Please design the seat for one of the robot's two drive batteries. The battery is 197 mm wide, 170 deep and 165 high, give or take 2 mm, and weighs 14 kg. It rests above a level 8 mm steel chassis plate.

Take the middle of the battery's footprint on the plate as datum. The battery slides in and out from the front. A separate clamp pushes on its front face, 70 mm to each side of the middle and 26 mm above the plate, so your part must take that push at the rear. Two frame posts stand 120 mm to each side, and the plate ends 96 mm behind the datum. Hard braking adds about 38 N in the level plane, in either direction. The robot works indoors. We need 40 a year, and the seat stays on the frame for life.

The seat has to locate the battery on three sides and leave the front open. The plate is steel and the seat is permanent, so I use 2 mm S235 sheet, laser-cut, bent and welded on. At 40 a year a press tool isn't worth having.

The inside is 201 mm wide, which leaves 2 mm at each side of a nominal case and still 1 mm beside the largest. Outside it measures 205 mm, well inside the posts. The lips stand 36 mm above the plate, so the rear one backs up the clamp's push at 26 mm instead of letting the battery tilt over it. The rear lip's inner face lies 85 mm behind the middle, where the battery ends.

The rear lip is only 189 mm wide and the side lips stop 8 mm short of its outer face. The corners stay open, so each lip bends freely and no corner needs a weld.

The model, in build123d:

```python
"""Battery tray."""

import functools
import math
from build123d import *

BATTERY = (197, 170, 165)
TRAY_T, TRAY_LIP, TRAY_PLAY = 2, 36, 2  # play to each side, for a battery's case of +-2 mm
FRONT_VIEW = Plane.XZ  # x, z; its normal points to the front


def rounded(corners, inset=0):
    """A face through corners (x, y, radius), which run either way round, drawn inset smaller all round."""
    spots = [Vector(c[0], c[1]) for c in corners]
    if sum(a.cross(b).Z for a, b in zip(spots, spots[1:] + spots[:1])) < 0:
        return rounded(corners[::-1], inset)
    runs = []
    for k, at in enumerate(spots):
        into, out = (at - spots[k - 1]).normalized(), (spots[(k + 1) % len(spots)] - at).normalized()
        turn = math.atan2(into.cross(out).Z, into.dot(out))
        inward = Vector(-into.Y - out.Y, into.X + out.X).normalized()
        at += inward * (inset / math.cos(turn / 2))
        r = corners[k][2] - math.copysign(1, turn) * inset if corners[k][2:] and corners[k][2] else 0
        reach = r * math.tan(abs(turn) / 2)
        runs.append((at - into * reach, at + inward * math.copysign(r / math.cos(turn / 2) - r, turn), at + out * reach))
    edges = []
    for before, run in zip(runs[-1:] + runs, runs):
        edges += [Edge.make_line(before[2], run[0])] if (before[2] - run[0]).length > 1e-6 else []
        edges += [Edge.make_three_point_arc(*run)] if (run[2] - run[0]).length > 1e-6 else []
    return Face(Wire(edges))


def bent(points, t, r):
    """The section of a sheet, t thick, that lies to the left of the line through points; its bends have the inner radius r."""
    spots = [Vector(*p) for p in points]
    ways = [(b - a).normalized() for a, b in zip(spots, spots[1:])]
    near, far = [], []
    for at, into, out in zip(spots, ways[:1] + ways, ways + ways[-1:]):
        turn, left = into.cross(out).Z, Vector(-into.Y - out.Y, into.X + out.X) / (1 + into.dot(out))
        radii = (0, 0) if abs(turn) < 1e-9 else (r + t, r) if turn > 0 else (r, r + t)
        near.append((at.X, at.Y, radii[0]))
        far.append((at.X + left.X * t, at.Y + left.Y * t, radii[1]))
    return rounded(near + far[::-1])


@functools.cache
def make_battery_tray():
    """Open in front, where the battery slides in."""
    x, y = BATTERY[0] / 2 + TRAY_PLAY + TRAY_T, BATTERY[1] / 2 + TRAY_T
    with BuildPart() as tray:
        with BuildSketch(FRONT_VIEW.offset(BATTERY[1] / 2)):
            add(bent([(-x, TRAY_LIP), (-x, 0), (x, 0), (x, TRAY_LIP)], TRAY_T, TRAY_T))
        extrude(amount=3 * TRAY_T - BATTERY[1])
        with BuildSketch(Plane.YZ):
            add(bent([(0, 0), (y, 0), (y, TRAY_LIP)], TRAY_T, TRAY_T))
        extrude(amount=x - 4 * TRAY_T, both=True)
    return tray.part


result = make_battery_tray()
```
